When a robot vacuum cleaner stops, dust must not fall back out of its bin through the inlet in the floor. This part covers the inlet and lets air in while the blower runs.

Datum: the middle one of three pegs on the bin's floor.

- The pegs are 2.4 mm in diameter, 2.5 mm high and 25 mm apart in a row across the bin.
- The inlet runs from 3.2 to 17.4 mm behind the row and 34 mm to each side.
- The front wall is 3.2 mm ahead of the row, with a 1 mm radius at its foot.
- The lid is 14 mm above the floor.
- The blower can draw 2,700 Pa; the part should open by about 40 degrees and close by itself.
- It meets dry dust, hair and grit.
- 60,000 a year.

A hinged door would need a pin that grit can jam. A flat sheet of EPDM bends instead, and it can be cut on a steel-rule die with no mould.

The sheet is 0.5 mm thick. The free part is about 17 × 72 mm and weighs 0.75 g, so roughly 8 Pa in the inlet is enough to carry its weight, a trifle against 2,700 Pa. Its own weight and springiness close it again.

It overlaps the inlet by 2 mm at the rear and sides. In front it continues 5.4 mm past the inlet, which gives a strip to glue down, with three 2.5 mm holes that drop over the pegs. The front edge ends just short of the radius at the wall's foot, so the sheet lies flat. Opened by 40 degrees, the free end rises about 11 mm and stays under the lid.

The model, in build123d:

```python
"""Inlet flap. x is forward, y left, z up; the foot of the middle peg, the brief's datum, is at (6.2, 0, 56)."""

from functools import cache
from build123d import *

WALL = 2.0
COVE = WALL / 2
ADD = Mode.ADD
CUT = Mode.SUBTRACT
THROAT = (-11.2, 3, -34, 34)
BIN_FRONT = 12
SHELF_Z = 54
RIM_Z = 70
FLAP_PEGS = [(6.2, 25), (6.2, 0), (6.2, -25)]


def rect(x0, x1, y0, y1, r=0):
    with BuildSketch() as s, Locations(((x0 + x1) / 2, (y0 + y1) / 2)):
        RectangleRounded(abs(x1 - x0), abs(y1 - y0), r) if r else Rectangle(abs(x1 - x0), abs(y1 - y0))
    return s.sketch


def discs(d, *places):
    with BuildSketch() as s, Locations(*(places or [(0, 0)])):
        Circle(d / 2)
    return s.sketch


def prism(sketch, z0, z1, draft=0.0, plane=Plane.XY):
    """The sketch drawn from z0 to z1; with draft it narrows toward z1."""
    solids = []
    for face in (f for s in (sketch if isinstance(sketch, list) else [sketch]) for f in s.faces()):
        solid = Solid.extrude(Pos(Z=z0) * face, (0, 0, z1 - z0))
        if draft:
            flanks = [f for f in solid.faces() if abs(f.normal_at().Z) < 0.5]
            solid = solid.draft(flanks, Plane((0, 0, z0), z_dir=(0, 0, 1 if z1 > z0 else -1)), draft)
        solids.append(plane.location * solid)
    return solids


def rise(sketch, z0, z1, draft=0.0, mode=ADD, plane=Plane.XY):
    add(prism(sketch, z0, z1, draft, plane), mode=mode)


def sink(sketch, z0, z1, draft=0.0, plane=Plane.XY):
    rise(sketch, z0, z1, draft, CUT, plane)


@cache
def make_inlet_flap():
    with BuildPart() as p:
        rise(rect(THROAT[0] - 2, BIN_FRONT - 2.6 - COVE, THROAT[2] - 2, THROAT[3] + 2, 2), SHELF_Z + WALL, SHELF_Z + WALL + 0.5)
        sink(discs(2.5, *FLAP_PEGS), SHELF_Z, RIM_Z)
    return p.part


result = make_inlet_flap()
```
